Three locker doors, one above another, close against one flat side plate of an outdoor robot, and rain must stay out. Take the doors' hinge line and the lowest locker's floor as datum. The plate's openings run from 17 to 452 mm from the hinge line, at heights of 20 to 262, 292 to 465 and 495 to 589 mm. The doors cover heights of 1 to 275, 279 to 478 and 482 to 602 mm, and their flat backs, which run from 6 to 463.5 mm from the hinge line, stop 4 mm from the plate. Hinge lugs 24 mm wide and 1.5 mm thick stick out of the plate just under heights of 278 and 481 mm, from 7.5 mm before the hinge line to 16.5 mm behind it. Each door's bolt, 444 mm from the hinge line, sticks if it is pushed sideways with more than 70 N. Design the seal, for 200 sides a year, half of them mirror images.

Softness matters most, since the bolt has to draw back while the seal pushes on the door. I choose soft semi-closed EPDM foam, 6 mm thick, which the 4 mm gap squeezes by a third, at about 3 kPa. On the largest door some 18,000 mm² touch, so the push is about 54 N. Roughly half of it reaches the bolt, well under 70 N.

One die-cut sheet with three windows serves all three doors. It has no joints to leak and is stuck on in one go. For the mirrored sides its adhesive goes on the other face. The strips are 10 mm wide at the ends and top and 16 mm at the bottom. Between openings a 30 mm bar serves the door above and the door below.

Two notches, 4 mm high, let the hinge lugs through. They lie level with the gaps between doors, so each door still meets a closed loop.

The part in CadQuery (millimetres):

```python
"""Door gasket. Soft semi-closed EPDM foam, 3 kPa when squeezed by a third.

It lies flat: x runs along the plate, with the hinge line at x = -230; y is the height, with the lowest locker's floor at y = 408.
"""

import cadquery as cq

SHELF_TOPS = (408, 686, 889, 1013)
SHELF_T = 1.5
RAIL = 20
HINGE_Y = -230
DOOR_SPANS = [(low + 1, high - 3) for low, high in zip(SHELF_TOPS, SHELF_TOPS[1:])]
GASKET_T, GASKET_W, GASKET_Y = 6, 10, (-223, 232)
LUG_W = 24
LUG_Y = HINGE_Y + 4.5


def door_windows():
    """The three openings that the doors close."""
    sketch = cq.Sketch()
    for low, high in DOOR_SPANS:
        low = max(low + 3 + GASKET_W, SHELF_TOPS[0] + RAIL)
        high = high - 3 - GASKET_W
        sketch = (
            sketch.push([(sum(GASKET_Y) / 2, (low + high) / 2)])
            .rect(GASKET_Y[1] - GASKET_Y[0] - 2 * GASKET_W, high - low)
            .reset()
        )
    return sketch.vertices().fillet(8).reset()


windows = cq.Workplane("XY").placeSketch(door_windows()).extrude(GASKET_T)

lugs = (
    cq.Workplane("XY")
    .pushPoints([(LUG_Y, z - SHELF_T / 2) for z in SHELF_TOPS[1:3]])
    .rect(LUG_W + 2, 4)
    .extrude(GASKET_T)
    .edges("|Z")
    .fillet(1.5)
)

gasket = (
    cq.Workplane("XY")
    .box(GASKET_Y[1] - GASKET_Y[0], DOOR_SPANS[-1][1] - DOOR_SPANS[0][0] - 6, GASKET_T, centered=False)
    .edges("|Z")
    .fillet(6)
    .translate((GASKET_Y[0], DOOR_SPANS[0][0] + 3, 0))
    .cut(windows)
    .cut(lugs)
)

result = gasket
```
